- Rear cover of a fan-cooled spotlight. It carries the panel and admits air.
- Datum: tilt axis, z forward, y up; angles anticlockwise from the top, seen from the front.
- Slides over a skirt of 103 mm radius that ends at z -68.5. M4 screws at z -55, angles 0, 120, 240; M6 eye at z -58, angle 225.
- A power supply inside reaches radius 90 mm back to z -90.
- Panel at z -174, as (x, y): D-size XLRs (±21.5, -12); flatted M12 fuse holder (0, -31); 3.5 mm keys (±6 and ±18, 11); 40 × 12 display (0, 27); microphone (0, 40); board spacers, 5 mm holes, (±35, 11) and (±28, 29).
- M16 mains gland, low at the rear; M4 earth bush (6.7 mm hole), at the bottom.
- Air inlet: 2,000 mm² or more, closed to fingers.
- Dry rooms, polished look, 4,000 a year.

A closed end with this many openings suits press tools at 4,000 a year. The dome is drawn in two draws from 1.2 mm 3003-H14, then pierced, polished and curled at the rim.

To leave the tools, the shape only widens towards its mouth: an 82 mm flat, a rounded bowl, a band 188 mm across and a collar of 209.6 mm. The band's inside radius of 92.8 mm clears the supply's corners. The collar leaves 0.6 mm of play round the skirt and overlaps it by 22.5 mm. A 6 mm bead, curled outwards, hides the cut edge and stiffens the rim.

Sixteen slots of 22 × 7.5 mm in the band give about 2,450 mm² and are too narrow for a finger. The 29 mm of metal between them leaves room for the earth bush at the bottom.

The panel fills the flat, so the gland goes on the bowl, where its nut bears on a slight curve. The fuse holder's hole has a flat to stop it turning.

The part in CadQuery (millimetres):

```python
"""Dome."""

from math import cos, hypot, radians, sin, sqrt, tan
import cadquery as cq

M3_HOLE = 3.2
M4_HOLE = 4.5
WALL, CORNER = 1.2, 3
COLLAR_R = 104.8
BAND_R = 94
BOWL_R = 91.5
BEAD_Z = -46
COLLAR_Z = -71.5
BAND_Z = -108
REAR_Z = -174
BEAD_D = 6
CURL = 280
FLAT_R = 41
VENTS, VENT_L, VENT_W, VENT_Z = 16, 22, 7.5, -91
DOME_SCREW_Z, DOME_SCREW_ANGLES = -55, (0, 120, 240)
GLAND_ANGLE = 38
GLAND_HOLE = 16.2
BUSH_HOLE = {4: 6.7, 6: 8.7, 8: 11.1}
SPACER_HOLE = 5
BOND_ANGLE = 225
BOND_Z = -58
BOND_HOLE = 6.6
DOME_EARTH_ANGLE = 180
XLR_AT, XLR_HOLE, XLR_SCREWS = ((-21.5, -12), (21.5, -12)), 24, ((-9.5, 12), (9.5, -12))  # D-size XLR cut-out, screws top left and bottom right from outside
FUSE_AT = (0, -31)
FUSE_HOLE = 12.2
FUSE_FLAT = 5.2
DISPLAY_Y = 27
DISPLAY_L = 40
DISPLAY_W = 12
DISPLAY_R = 3.5
KEY_AT = [(x, 11) for x in (-18, -6, 6, 18)]
KEY_HOLE = 4.5
MIC_AT, MIC_HOLE = (0, 40), 2
CONTROL_POSTS = [(side * x, y) for side in (-1, 1) for x, y in ((35, 11), (28, 29))]


def on_wall(angle, radius, z):
    """A place on a round wall, turned by angle from the top, with z pointing out."""
    return cq.Location((0, 0, 0), (0, 0, 1), angle) * cq.Location((0, radius, z), (1, 0, 0), -90)


def on_bowl():
    """The gland's place on the outside of the dome, with z pointing out."""
    c, s, wide, deep = cos(radians(GLAND_ANGLE)), sin(radians(GLAND_ANGLE)), BOWL_R - FLAT_R, BAND_Z - 2 - REAR_Z
    return cq.Location(cq.Plane((0, -FLAT_R - wide * c, REAR_Z + deep * (1 - s)), (1, 0, 0), (0, -deep * c, -wide * s)))


XLR_HOLES = [(x - dx, y + dy) for x, y in XLR_AT for dx, dy in XLR_SCREWS]
VENT_ANGLES = [(k + 0.5) * 360 / VENTS for k in range(VENTS)]
BOND_EYE = on_wall(BOND_ANGLE, COLLAR_R, BOND_Z)
DOME_SCREWS = [on_wall(angle, COLLAR_R, DOME_SCREW_Z) for angle in DOME_SCREW_ANGLES]
DOME_EARTH = on_wall(DOME_EARTH_ANGLE, BAND_R, VENT_Z)
REAR_HOLES = ((XLR_AT, XLR_HOLE), (XLR_HOLES, M3_HOLE), (KEY_AT, KEY_HOLE), ([MIC_AT], MIC_HOLE), (CONTROL_POSTS, SPACER_HOLE))
SIDE_HOLES = ((DOME_SCREWS, M4_HOLE), ([BOND_EYE], BOND_HOLE), ([DOME_EARTH], BUSH_HOLE[4]), ([on_bowl()], GLAND_HOLE))

# the middle line of the wall
bowl, band, collar, rear = BOWL_R - WALL / 2, BAND_R - WALL / 2, COLLAR_R - WALL / 2, REAR_Z + WALL / 2


def bowl_side(out):
    """Points along the elliptical bowl, from the flat up, at a distance out from its middle line."""
    wide, deep, steps = bowl - FLAT_R, BAND_Z - 2 - rear, 24
    points = []
    for k in range(steps + 1):
        c, s = cos(radians(90 * k / steps)), sin(radians(90 * k / steps))
        size = hypot(deep * s, wide * c)
        points.append((FLAT_R + wide * s + out * deep * s / size, BAND_Z - 2 - deep * c - out * wide * c / size))
    return points


def band_side(out):
    """The two ends of each rounded corner from bowl to collar, at a distance out from the middle line."""
    corners = [
        cq.Vector(*point)
        for point in ((bowl, BAND_Z - 2), (bowl, BAND_Z - 0.5), (band, BAND_Z + 2.5), (band, COLLAR_Z - 1), (collar, COLLAR_Z), (collar, BEAD_Z))
    ]
    up = cq.Vector(0, 0, 1)
    points = []
    for before, corner, after in zip(corners, corners[1:], corners[2:]):
        u, v = (corner - before).normalized(), (after - corner).normalized()
        reach = CORNER * tan(u.getAngle(v) / 2)
        for point in (corner - u * reach + u.cross(up) * out, corner + v * reach + v.cross(up) * out):
            points.append((point.x, point.y))
    return points


def on_bead(angle, radius):
    """A point of the rolled bead's section."""
    return (collar + (BEAD_D - WALL) / 2 + radius * cos(radians(angle)), BEAD_Z + radius * sin(radians(angle)))


def along(profile, points):
    """Straight lines joined by tangent arcs."""
    for start, end in zip(points[::2], points[1::2]):
        profile = profile.lineTo(*start).tangentArcPoint(end, relative=False)
    return profile


def shell():
    """The dome's wall, turned about Z."""
    outside, inside = bowl_side(WALL / 2), bowl_side(-WALL / 2)[::-1]
    profile = (
        cq.Workplane("XZ")
        .moveTo(0, REAR_Z)
        .lineTo(FLAT_R, REAR_Z)
        .spline(outside[1:], tangents=[(1, 0), (0, 1)], scale=False, includeCurrent=True)
    )
    profile = (
        along(profile, band_side(WALL / 2))
        .lineTo(COLLAR_R, BEAD_Z)
        .threePointArc(on_bead(180 - CURL / 2, BEAD_D / 2 - WALL), on_bead(180 - CURL, BEAD_D / 2 - WALL))
        .lineTo(*on_bead(180 - CURL, BEAD_D / 2))
        .threePointArc(on_bead(180 - CURL / 2, BEAD_D / 2), (COLLAR_R - WALL, BEAD_Z))
    )
    return (
        along(profile, band_side(-WALL / 2)[::-1])
        .lineTo(*inside[0])
        .spline(inside[1:], tangents=[(0, -1), (-1, 0)], scale=False, includeCurrent=True)
        .lineTo(0, REAR_Z + WALL)
        .close()
        .revolve(360, (0, 0, 0), (0, 1, 0))
    )


dome = shell()

vent = cq.Workplane("XY").slot2D(VENT_L, VENT_W, 90).extrude(3, both=True).val()
for angle in VENT_ANGLES:
    dome = dome.cut(cq.Workplane(obj=vent.moved(on_wall(angle, BAND_R, VENT_Z))))

for places, hole in SIDE_HOLES:
    drill = cq.Workplane("XY").circle(hole / 2).extrude(3, both=True).val()
    for place in places:
        dome = dome.cut(cq.Workplane(obj=drill.moved(place)))

display = (
    cq.Workplane("XY", origin=(0, DISPLAY_Y, REAR_Z))
    .rect(DISPLAY_L, DISPLAY_W)
    .extrude(WALL)
    .edges("|Z")
    .fillet(DISPLAY_R)
)
half_flat = sqrt((FUSE_HOLE / 2) ** 2 - FUSE_FLAT**2)
fuse = (
    cq.Workplane("XY", origin=(*FUSE_AT, REAR_Z))
    .moveTo(-half_flat, FUSE_FLAT)
    .threePointArc((0, -FUSE_HOLE / 2), (half_flat, FUSE_FLAT))
    .close()
    .extrude(WALL)
)
dome = dome.cut(display).cut(fuse)

for places, hole in REAR_HOLES:
    dome = dome.cut(cq.Workplane("XY", origin=(0, 0, REAR_Z)).pushPoints(places).circle(hole / 2).extrude(WALL))

result = dome
```
